This is the wall of a quadcopter's box body; left and right are alike, 4,000 a year. Measure y toward the tail from the rotor centre and z up from the ground.

Level plates, 1.5 mm thick, enter from inside on 8 mm tabs:
- z 24.75: y −77, −54, −19, 10, 38, 68
- z 51.25: y −79, −56
- z 57.25: y −0.5, 27.5, 55.5
- z 61.25: y −28, −14

Two arm plates enter from outside at z 51.25 and 64.75, on 7 mm tabs centred at y −36 and −18. They must not rock. Between them a block 25 mm long and 12 mm high lies against the wall's outer face, centred at (−27, 58) and clamped by the two screws at z 58.

M2 screws pass at (−88.5, 24.75), (2.5, 32), (78.5, 23.5), (71.5, 71), (−33.5, 58) and (−20.5, 58). Skid bars 6 mm wide cross directly under the floor, whose underside is z 24, at y −40 and 27.

The arms lift with 10 N, 84 mm outboard. A camera looks out of the nose, and leads enter from the sides.

Seventeen tabs have to find their places here, so this plate is mostly a pattern of slots. I rout it from 1.5 mm phenolic laminate, which is light and needs no die.

Each slot is 9.1 × 1.55 mm. The 0.05 mm of play in height lets the tabs in, and the round ends nip the tabs' corners and so centre each plate lengthwise and in height. That keeps the arms from rocking fore and aft; the clamped block holds them against their lift. The slots are finished to size and chamfered 0.3 mm on both faces, so tabs can start from either side.

The outline follows what it must hold: 2.5 mm of rim above the top arm slots and a 3 mm radius about the end screws. Two notches 8.4 mm wide let the skid bars lie flat against the floor. The front edge is hollowed for the camera's view. Four windows with 3 mm corners take out weight and let the leads in. The screw holes are 2.2 mm. With no handed feature, one piece serves both sides.

CAD program (CadQuery, mm):

```python
"""Side plate. Drawn flat: x runs toward the tail and y upward."""

import math
import cadquery as cq

SHEET = 1.5
M2_CLEAR = 2.2
LEAD_IN = 0.3
CORNER = 1.0  # inside corners of routed plates
FLOOR_Z = 24
LOWER_Z = 50.5  # lower arm plates and front deck
DECK_GAP = 12
POST_Z = LOWER_Z + SHEET
UPPER_Z = POST_Z + DECK_GAP  # upper arm plates
TOP_Z = 60.5
REAR_Z = 56.5
TAB = 8
TAB_PLAY = 0.05  # over the measured thickness of the sheet
TAB_SLOT = (TAB + 1.1, SHEET + TAB_PLAY)  # its round ends nip the tab's corners, which centres the tab both ways
BLOCK_Y = -27
BLOCK_LONG = 25
BLOCK_RODS_APART = 13  # two tie rods at half height; the top deck above them and the front deck below are the struts
BLOCK_Z = POST_Z + DECK_GAP / 2
ARM_SLOTS = [BLOCK_Y + k * (BLOCK_LONG - TAB) / 2 for k in (-1, 1)]
FLOOR_MID = FLOOR_Z + SHEET / 2
NOSE_ROD, TAIL_ROD = (-88.5, FLOOR_MID), (71.5, 71)  # y, z
STOP_ROD = (2.5, 32)  # clamps the middle of the floor, and keeps the battery off the flight controller
HEEL_ROD = (78.5, 23.5)  # under the level of the floor, so that the battery slides in over it
BODY_RODS = (NOSE_ROD, STOP_ROD, HEEL_ROD, TAIL_ROD)
ROOT_RODS = [(BLOCK_Y + k * BLOCK_RODS_APART / 2, BLOCK_Z) for k in (-1, 1)]
TOP_TABS = (-28, -14)
REAR_TABS = (-0.5, 27.5, 55.5)
FRONT_TABS = (-79, -56)
FLOOR_TABS = (-77, -54, -19, 10, 38, 68)
STRUT_YS = (-40, 27)
BAR_WIDE = 6
RIM, ROD_RIM = 2.5, 3
KEEL_Z, NOSE_TOP_Z, HUMP_Z, BACK_Z = FLOOR_MID - ROD_RIM, POST_Z + SHEET, UPPER_Z + SHEET + RIM, REAR_Z + SHEET + RIM
SIDE_TOP = ((48, BACK_Z, 25), (-1, BACK_Z, 8), (-11, HUMP_Z, 4), (-42.5, HUMP_Z, 2.5), (-47, NOSE_TOP_Z, 3), (-88, NOSE_TOP_Z, 2.5))
SIDE_FRONT = ((-88, 48, 4), (-81, 41, 8), (-81, 32, 8))  # hollowed for the flight camera's view
SIDE_REAR = ((67, 37, 15), (67, 61, 15))
STRUT_NOTCH = BAR_WIDE + 2 * CORNER + 0.4
SIDE_WINDOW_R = 3
SIDE_WINDOWS = (
    ((-75, 29), (-57, 29), (-47, 46), (-75, 46)),
    ((-50, 29), (-3, 29), (-17, 46), (-40, 46)),
    ((10, 29), (21, 29), (34, 52), (-8, 52)),
    ((28, 29), (61, 29), (61, 52), (41, 52)),
)
SIDE_SLOTS = [(y, z + SHEET / 2) for z, tabs in ((FLOOR_Z, FLOOR_TABS), (LOWER_Z, FRONT_TABS), (REAR_Z, REAR_TABS), (TOP_Z, TOP_TABS), (LOWER_Z, ARM_SLOTS), (UPPER_Z, ARM_SLOTS))
              for y in tabs]


def rounded(corners):
    """A polygon of (x, y, radius) corners."""
    shape = cq.Workplane("XY")
    for i, (x, y, radius) in enumerate(corners):
        corner = cq.Vector(x, y)
        a = (cq.Vector(*corners[i - 1][:2]) - corner).normalized()
        b = (cq.Vector(*corners[(i + 1) % len(corners)][:2]) - corner).normalized()
        half = a.getAngle(b) / 2
        start = corner + a * (radius / math.tan(half))
        middle = corner + (a + b).normalized() * (radius / math.sin(half) - radius)
        end = corner + b * (radius / math.tan(half))
        shape = shape.lineTo(start.x, start.y) if i else shape.moveTo(start.x, start.y)
        shape = shape.threePointArc((middle.x, middle.y), (end.x, end.y))
    return shape.close()


def round_rod(before, rod, after):
    """The corner, between two neighbours, whose rounding is centred on a rod."""
    def normal(point, way):
        turn = math.atan2(point[1] - rod[1], point[0] - rod[0]) + way * math.acos(ROD_RIM / math.dist(point[:2], rod))
        return cq.Vector(math.cos(turn), math.sin(turn))
    a, b = normal(before, 1), normal(after, -1)
    corner = cq.Vector(*rod) + (a + b) * (ROD_RIM / (1 + a.dot(b)))
    return corner.x, corner.y, ROD_RIM


keel = [p for y in STRUT_YS for p in ((y - STRUT_NOTCH / 2, KEEL_Z, CORNER), (y - STRUT_NOTCH / 2, FLOOR_Z, CORNER), (y + STRUT_NOTCH / 2, FLOOR_Z, CORNER), (y + STRUT_NOTCH / 2, KEEL_Z, CORNER))]
outline = rounded([*keel, round_rod(keel[-1], HEEL_ROD, SIDE_REAR[0]), *SIDE_REAR, round_rod(SIDE_REAR[-1], TAIL_ROD, SIDE_TOP[0]),
                   *SIDE_TOP, *SIDE_FRONT, round_rod(SIDE_FRONT[-1], NOSE_ROD, keel[0])])
windows = [rounded([(y, z, SIDE_WINDOW_R) for y, z in window]) for window in SIDE_WINDOWS]

plate = outline.extrude(SHEET)
for window in windows:
    plate = plate.cut(window.extrude(SHEET))
plate = plate.cut(cq.Workplane("XY").pushPoints(SIDE_SLOTS).slot2D(*TAB_SLOT).extrude(SHEET))
# the slots' ends are the tightest arcs, and the chamfer runs on along their sides
plate = plate.edges("%CIRCLE").edges(cq.selectors.RadiusNthSelector(0)).chamfer(LEAD_IN)
plate = (
    plate.faces(">Z").workplane(origin=(0, 0, 0))
    .pushPoints([*BODY_RODS, *ROOT_RODS])
    .hole(M2_CLEAR)
)

result = plate
```
